This is the removable top of a low warehouse vehicle, on which customers bolt equipment of 200 kg. It must lie flush inside a body wall that measures 556 × 796 inside, with corners of 53, and rest on a ledge 25 wide all round. From the middle, the frame below has M10 threads for the equipment at 175 either side, 220 ahead and behind, and M8 threads for the deck at 154 either side, 130 ahead and 320 behind. A flush lid, 120 across and 110 along, sits 138 to the left, seen from in front of the vehicle, and 2 ahead; it rests on a separate seat that is welded under the deck. One equipment point bears up to 700 N. Expect spills, scratches and cleaning; nothing of the deck's own may stand above its surface. Yearly need: 150.

Equipment gets dragged over this surface and drinks get spilt on it, so paint wouldn't last. I use bare stainless 304, laser-cut and polished.

The flush bolts set the thickness. An M8 countersink of 18 over a 9 mm hole is 4.5 deep, so a 5 mm plate just holds it; in 4 mm it would break through and widen the hole.

The outline is 555 × 795 with corners of 52.5, which leaves 0.5 to the wall all round. The lid's opening is 121 × 111, for the same gap.

Four 11 mm clearance holes let the equipment's M10 bolts reach the frame, so the plate is clamped between equipment and frame and doesn't have to span under the load. Four M8 screws hold it to the frame. Fourteen countersunk M5 screws follow the ledge, no more than 212 apart, so the edge lies flat.

The part in FreeCAD (millimetres):

```python
"""Deck, from its middle: x across, y along with the front at -y, z up from the underside; -x is left as seen from the front."""

import math
import FreeCAD as App
import Part
from FreeCAD import Vector

BOTH = (-1, 1)
CLEAR = {2: 2.4, 3: 3.4, 4: 4.5, 5: 5.5, 6: 6.6, 8: 9, 10: 11}  # clearance holes
SINK = {3: 6.8, 4: 9.1, 5: 11.3, 8: 18}  # countersinks for ISO 10642 heads
SHEET = 2  # thickness of the body wall
WIDTH = 560
LENGTH = 800
CORNER_R = 55
CORNER_X, CORNER_Y = WIDTH / 2 - CORNER_R, LENGTH / 2 - CORNER_R
DECK_GAP = 0.5
DECK_T = 5
EDGE_INSET, CORNER_INSET = 11, 12.5
END_SCREW_X, SIDE_SCREW_Y = 106, 180
DIAGONAL = (CORNER_R - CORNER_INSET) * math.cos(math.radians(45))
EDGE_SCREWS = [
    *[(i * (CORNER_X + DIAGONAL), j * (CORNER_Y + DIAGONAL)) for j in BOTH for i in BOTH],
    *[(i * END_SCREW_X, j * (LENGTH / 2 - EDGE_INSET)) for j in BOTH for i in BOTH],
    *[(i * (WIDTH / 2 - EDGE_INSET), j * SIDE_SCREW_Y) for j in (-1, 0, 1) for i in BOTH],
]
PAYLOAD_X, PAYLOAD_YS = 175, (-220, 220)  # four M10 for the top equipment
FIXING_X, FIXING_YS = 154, (-130, 320)  # four M8 that hold the deck to the frame
PAYLOAD_POINTS = [(i * PAYLOAD_X, y) for y in PAYLOAD_YS for i in BOTH]
FIXINGS = [(i * FIXING_X, y) for y in FIXING_YS for i in BOTH]
HATCH_AT, HATCH, HATCH_R = (-138, -2), (120, 110), 3


def rounded_rectangle(width, length, radius, at=(0, 0)):
    x, y = width / 2 - radius, length / 2 - radius
    arcs = [
        Part.makeCircle(radius, Vector(at[0] + i * x, at[1] + j * y, 0), Vector(0, 0, 1), start, start + 90)
        for i, j, start in ((1, 1, 0), (-1, 1, 90), (-1, -1, 180), (1, -1, 270))
    ]
    edges = []
    for arc, following in zip(arcs, arcs[1:] + arcs[:1]):
        edges += [arc, Part.makeLine(arc.Vertexes[-1].Point, following.Vertexes[0].Point)]
    return Part.Face(Part.Wire(edges))


def plan_outline(inset):
    return rounded_rectangle(WIDTH - 2 * inset, LENGTH - 2 * inset, CORNER_R - inset)


deck = plan_outline(SHEET + DECK_GAP).extrude(Vector(0, 0, DECK_T))
hatch = rounded_rectangle(HATCH[0] + 2 * DECK_GAP, HATCH[1] + 2 * DECK_GAP, HATCH_R + DECK_GAP, HATCH_AT)
deck = deck.cut(hatch.extrude(Vector(0, 0, DECK_T)))

holes = [Part.makeCylinder(CLEAR[10] / 2, DECK_T + 2, Vector(x, y, -1)) for x, y in PAYLOAD_POINTS]
sinks = []
for size, places in ((5, EDGE_SCREWS), (8, FIXINGS)):
    for x, y in places:
        holes.append(Part.makeCylinder(CLEAR[size] / 2, DECK_T + 2, Vector(x, y, -1)))
        # at 90 degrees the cone is as deep as its radius
        sinks.append(Part.makeCone(SINK[size] / 2, 0, SINK[size] / 2, Vector(x, y, DECK_T), Vector(0, 0, -1)))
deck = deck.cut(holes).cut(sinks)

result = deck.removeSplitter()
Part.show(result)
```
